Six of these hold a vehicle's load deck above its chassis frame, so that plastic covers can slide out through the gap.

- Frame flange top to deck underside: 28 mm, equal at all six places.
- One M6 screw passes from the deck down into the frame at each place and clamps the joint.
- Cover slots leave 16 mm between the screw's axis and the nearest plastic edge.
- The loaded deck weighs about 4,300 N. If it rocks, two places may carry it all.
- Dry, indoors; the parts stay visible in the gap.
- 240 a year.

The job is a plain column with a hole, and what matters is equal length, so I turn it from 6061 bar with both ends square. Bare metal is enough for a dry hall.

The diameter of 20 leaves 6 mm to the covers' slots. The 6.6 bore is a normal clearance for M6. Small chamfers reduce the end faces to 19 across, which leaves 249 mm² of contact. Half the deck's weight, about 2,150 N, presses on that with 9 MPa. The screw's own pull matters more: even 9 kN gives only 36 MPa, far below the alloy's yield, so the joint keeps its preload.

Both ends are alike, so it can't be fitted the wrong way round.

The part in build123d (millimetres):

```python
"""Deck spacer."""

from build123d import *

CLEAR = {3: 3.4, 4: 4.5, 5: 5.5, 6: 6.6, 8: 9.0, 10: 11.0}  # ISO 273 medium
LEAD = 0.5  # lead-in chamfer
WEB_TOP = 232
SPACER_D = 20
DECK_Z = 260


def outline(corners):
    """A polygon; a corner (x, y, r) is rounded."""
    with BuildSketch() as sketch:
        Polygon(*[c[:2] for c in corners], align=None)
        for x, y, *radius in corners:
            if radius:
                fillet(sketch.vertices().sort_by_distance((x, y, 0))[0], radius[0])
    return sketch.sketch


def spun(profile, mode=Mode.ADD):
    """A profile of (diameter, z), revolved about z."""
    return revolve(Plane.XZ * outline([(d / 2, *rest) for d, *rest in profile]), Axis.Z, mode=mode)


with BuildPart() as part:
    high = DECK_Z - WEB_TOP
    spun([(CLEAR[6], 0), (SPACER_D - 1, 0), (SPACER_D, LEAD), (SPACER_D, high - LEAD), (SPACER_D - 1, high), (CLEAR[6], high)])

result = part.part
```
